Job: keep fingers away, from below, from the place where a returning conveyor belt runs onto its end roller and a small roller just before it.

Datum: x = 0 at the end roller's axis in its middle setting, from which it can be shifted 20 mm either way to tighten the belt, positive into the machine; y = 0 at the belt's middle; z = 0 at the underside of the bed's two foot bars. These are 10 mm thick, begin at x = 45, and have their outer edges at y = ±390. They offer M8 threads at x = 65 and 130, y = ±370.

The belt's lowest line is also z = 0, at x = 0 and x = 160. A guard bar crosses below with its top at z = -10. It spans x = 156 to 186 and can be shifted 10 mm either way. The guard must lap over it at every setting and must not touch belt or bar. No load but dust and splinters. It comes off to clean the rollers. 40 a year.

There are only 10 mm between belt and guard bar, so this has to be thin sheet: 2 mm DC01, cut by laser, folded and painted.

Washers 4 mm thick under the foot bars set its upper face 4 mm below the belt. Its underside is then 4 mm above the guard bar. It runs from x = -35 to 175, which covers the roller's underside, still reaches 15 mm past its axis at the outermost setting, and laps the bar by 9 mm at its worst setting.

The two sides are folded up to 24 mm in all. They stand 2 mm outside the foot bars and close the gap that the washers open. Inner bend radius is 2 mm. Four 9 mm holes take the M8 bolts, so it comes off with one spanner.

The weak point is the 740 mm between the bolts. With its edges clamped flat the sheet sags about 1 mm by its own weight. That opens the gap to the belt to about 5 mm and closes the one to the guard bar to about 3 mm, so both need a check with a probe.

The model, in build123d:

```python
"""Tail pan. The origin is the middle of its underside, at x = 70, y = 0, z = -6 from the brief's datum."""

from build123d import *

PZ = (0, 0, 1)
UP = (Align.CENTER, Align.CENTER, Align.MIN)
SIDES = (-1, 1)  # near, far
CLEAR = {3: 3.4, 4: 4.5, 5: 5.5, 6: 6.6, 8: 9, 10: 11, 12: 13, 16: 18}  # clearance holes
BED_W = 700
FOOT_BAR_W = 40
FOOT_BAR_Y = (BED_W + FOOT_BAR_W) / 2
PAN_L = 210
PAN_H = 24
PAN_T = 2
PAN_BEND = 2
PAN_W = BED_W + 2 * (FOOT_BAR_W + 2 * PAN_T)
PAN_BOLT_XS = (-5, 60)


def aim(point, way=PZ, x=None):
    """A place with its z axis along way."""
    return Location(Plane(origin=point, x_dir=x, z_dir=way))


def drill(d, depth, way, points):
    with Locations(*[aim(p, way) for p in points]):
        Cylinder(d / 2, depth, align=UP, mode=Mode.SUBTRACT)


with BuildPart() as pan:
    with BuildSketch(Plane.YZ) as section:
        Rectangle(PAN_W, PAN_H, align=(Align.CENTER, Align.MIN))
        with Locations((0, PAN_T)):
            Rectangle(PAN_W - 2 * PAN_T, PAN_H, align=(Align.CENTER, Align.MIN), mode=Mode.SUBTRACT)
        fillet(section.vertices().group_by(Axis.Y)[1], PAN_BEND)
        fillet(section.vertices().group_by(Axis.Y)[0], PAN_BEND + PAN_T)
    extrude(amount=PAN_L / 2, both=True)
    drill(CLEAR[8], PAN_T, PZ, [(x, s * FOOT_BAR_Y) for x in PAN_BOLT_XS for s in SIDES])

result = pan.part
```
